A drone's arm folds 90° down. This piece ends the outer half. Datum: centre of the meeting face, x outward, z up.
- Carbon tube, 40 h9, starts at x = 6 and must keep its angle. Before it sits a lead guide, 33.8 across, with a 1.5 mm flange against the tube.
- The inner half meets it at x = 0 on a ring 46 outside, 34 inside.
- Hinge pin: 8 mm, across the arm at x = 0, z = -31, in two bushes 10 mm outside with 2 mm flanges, within a fork 19.2 wide.
- Folded, it stops on a face 9 mm inboard of the pin, 7 to 14 mm below it.
- A latch link, cheeks 8.4 apart, rests at z = 41 from x = 3 to 14. It pulls inboard with 0.7 kN on an M4 strike screw at z = 36.5.
- The lever's spring clip, 12 mm long, sits at x = 56, z = 28.

The rotor, 522 mm out, lifts 353 N. 400 a year.

Thrust makes 353 x 0.522 = 184 N m, which closes the upper faces and pulls on the hinge. With contact about 20 mm above the axis, the hinge takes some 3.6 kN. Tongue, barrel and catch are therefore one piece, milled from 6061.

The barrel is 46 mm across and 62 long, with a 3 mm wall round the tube. A 4.5 mm floor with a 34 mm opening seats the lead guide. A sawn slit underneath and two M4 screws pinch the tube, and a 3 mm dowel on top sets its angle. The slit is drawn for a 63 mm saw centred at x = 47, z = -47.5, which clears the heel by 2.3 mm. The axis of a 50 mm saw, cutting as deep, would pass 7 mm under the lug, too close for the collars round a 13 mm bore. That of the 63 mm saw passes 13.5 mm under it; the collars round its 16 mm bore may be 25 mm across at most.

The tongue is 15 mm wide, so with both flanges it leaves 0.2 mm in the fork. Its heel, 9 mm under the pin, meets the stop face at 90°.

The catch is 8 mm wide and 7.5 thick. The lever's eccentric bears on the strike screw's head at z = 37.8, 6.8 mm above the top of the catch's 8 mm outboard brace, and there the latch pull bends it to about 63 MPa. A small plinth carries the clip on an M3 thread.

The model, in CadQuery:

```python
"""Outer sleeve."""

import math
import cadquery as cq


def sind(angle):
    return math.sin(math.radians(angle))


def cosd(angle):
    return math.cos(math.radians(angle))


ARM_D = 40
CLEAR = {3: 3.4, 4: 4.5, 5: 5.5, 6: 6.6}  # ISO 273 clearance holes
LEAD_IN = 0.5
SLIT, CLAMP_PLAY = 1.5, 0.06  # of every pinch clamp, before it is drawn up
SLEEVE_D, SLEEVE_L, SLEEVE_FLOOR, SLEEVE_WAY = 46, 62, 4.5, 34
RIB_FILLET = 6.6
SIDE_FILLET = 3.5
LUG_W, LUG_Z, LUG_FROM, LUG_TO = 18, -34, 30, 58
PINCH_Z, PINCH_XS = -29, (37, 51)
DOWEL_SEAT = 2.97
DOWEL_X = 42
SAW_D, SAW_X, SAW_Z = 63, 47, -47.5  # the slitting saw leaves its arc at the slit's end; its collars, up to 25 across, pass under the lug
PIN_Z = -31
KNUCKLE_R = 8
KNUCKLE_L = 17
KNUCKLE_END = KNUCKLE_L + SIDE_FILLET
TONGUE_W = 15
HEEL, HEEL_FROM, HEEL_TO = 9, 7, 14  # the face that stops the folded arm, from the pin
BUSH_D = 10
POST_W = 8
PLINTH_W = 15
PLINTH_Z = 28
LEVER_AT = (24, 37.5)
CATCH_TOP = 41
CATCH_FROM = 4.5
CATCH_TO = 12
CATCH_BRACE = 8
CAM_R, CAM_THROW, CAM_PAST = 6.5, 2, 8  # the eccentric stands this far past dead centre when shut
CAM_AT = (LEVER_AT[0] - CAM_THROW * cosd(CAM_PAST), LEVER_AT[1] + CAM_THROW * sind(CAM_PAST))
HEX_HEAD = 2.8  # the eccentric bears on the head of an M4 strike screw, set 0.02 past touching and locked by a nut
STRIKE_AT = (CAM_AT[0] - CAM_R - HEX_HEAD, 0, LEVER_AT[1] - 1)
CLIP_X = 56
CLIP_W = 12


def block(x, y, z):
    return cq.Workplane("XY").box(x[1] - x[0], y[1] - y[0], z[1] - z[0]).translate(
        (sum(x) / 2, sum(y) / 2, sum(z) / 2)
    )


def sleeve_section(lower_w):
    """A sleeve seen along the tube: a ring with a rib below and a plinth above."""
    length = SLEEVE_L + KNUCKLE_R
    end = cq.Workplane("YZ", origin=(-KNUCKLE_R, 0, 0))
    rib_h = SLEEVE_D + 4
    return (
        end.circle(SLEEVE_D / 2).extrude(length)
        .union(end.center(0, -rib_h / 2).rect(lower_w, rib_h).extrude(length))
        .union(end.center(0, SLEEVE_D / 2).rect(PLINTH_W, SLEEVE_D).extrude(length))
        .edges("|X")
        .filter(lambda e: abs(math.hypot(e.Center().y, e.Center().z) - SLEEVE_D / 2) < 0.01 and abs(e.Center().z) > 1)
        .fillet(RIB_FILLET)
    )


def fillet_corners(body, radius, *points):
    """Round the edges along y that stand at the points (x, z)."""
    return (
        body.edges("|Y")
        .filter(lambda e: any(math.dist((e.Center().x, e.Center().z), p) < 0.01 for p in points))
        .fillet(radius)
    )


def outer_side():
    """The outer sleeve seen from the side: the tongue with its stop heel, the braced catch of the latch and the seat of the lever clip."""
    r, heel, seat = SLEEVE_D / 2, PIN_Z - HEEL, CLIP_X - CLIP_W / 2 - 2
    toe, knee = (CATCH_TO + CATCH_BRACE, r), (CATCH_TO, r + CATCH_BRACE)
    side = (
        cq.Workplane("XZ")
        .polyline([
            (0, r),
            (CATCH_FROM, r), (CATCH_FROM, CATCH_TOP), (CATCH_TO, CATCH_TOP), knee, toe,
            (seat, r), (seat, PLINTH_Z), (SLEEVE_L, PLINTH_Z), (SLEEVE_L, -r),
            (LUG_TO, -r), (LUG_TO, LUG_Z), (LUG_FROM, LUG_Z), (LUG_FROM, -r),
            (KNUCKLE_L, -r), (HEEL_TO, heel), (HEEL_FROM, heel), (0, PIN_Z - KNUCKLE_R),
        ])
        .threePointArc((-KNUCKLE_R, PIN_Z), (0, PIN_Z + KNUCKLE_R))
        .close()
        .extrude(SLEEVE_D, both=True)
    )
    side = fillet_corners(side, 4, (LUG_FROM, LUG_Z), (LUG_TO, LUG_Z))
    side = fillet_corners(
        side, SIDE_FILLET,
        (LUG_FROM, -r), (LUG_TO, -r), (KNUCKLE_L, -r), (CATCH_FROM, r), toe, knee, (seat, r),
    )
    return side.cut(cq.Workplane("XZ", origin=(0, 0, PIN_Z)).circle(BUSH_D / 2).extrude(SLEEVE_D, both=True))


def tube_bore(d=ARM_D + CLAMP_PLAY):
    """The room for a tube, with its lead-in."""
    r = d / 2
    return (
        cq.Workplane("XZ")
        .polyline([
            (SLEEVE_L, 0), (SLEEVE_FLOOR, 0), (SLEEVE_FLOOR, r), (SLEEVE_L - LEAD_IN, r), (SLEEVE_L, r + LEAD_IN),
        ])
        .close()
        .revolve(360, (0, 0), (1, 0))
    )


def saw_cut(start, end):
    """The slit of a pinch clamp under the tube."""
    return (
        cq.Workplane("XZ")
        .center((start + end) / 2, SAW_Z)
        .slot2D(abs(end - start) + SAW_D, SAW_D)
        .extrude(SLIT / 2, both=True)
    )


r = SLEEVE_D / 2
sleeve = sleeve_section(LUG_W).intersect(outer_side())

# The bore, cable way, slit and holes of a sleeve, and the flanks of its post
sleeve = (
    sleeve.cut(tube_bore())
    .cut(cq.Workplane("YZ").circle(SLEEVE_WAY / 2).extrude(SLEEVE_L + 1, both=True))
    .cut(saw_cut(SAW_X, 2 * SLEEVE_L))
    .cut(cq.Workplane("XY").center(DOWEL_X, 0).circle(DOWEL_SEAT / 2).extrude(ARM_D))
)

# Across the slit lug along y: clear on the +y side, tapped M4 on the other
pinch = cq.Workplane("XZ", origin=(0, 0, PINCH_Z)).pushPoints([(x, 0) for x in PINCH_XS])
sleeve = sleeve.cut(pinch.circle(CLEAR[4] / 2).extrude(-LUG_W)).cut(pinch.circle(4 / 2).extrude(LUG_W))

for s in (1, -1):
    sleeve = sleeve.cut(
        cq.Workplane("XY").box(36, 10, 30).translate((CATCH_TO, s * (POST_W / 2 + 5), SLEEVE_D / 2 + 15))
    )
    sleeve = sleeve.cut(
        block((-KNUCKLE_R, KNUCKLE_END), sorted((s * TONGUE_W / 2, s * r)), (PIN_Z - HEEL, -r))
    )

sleeve = sleeve.cut(cq.Workplane("XY", origin=(CLIP_X, 0, PLINTH_Z)).circle(3 / 2).extrude(-PLINTH_Z / 2))
sleeve = sleeve.cut(cq.Workplane("YZ", origin=STRIKE_AT).circle(4 / 2).extrude(-STRIKE_AT[0]))

result = sleeve
```
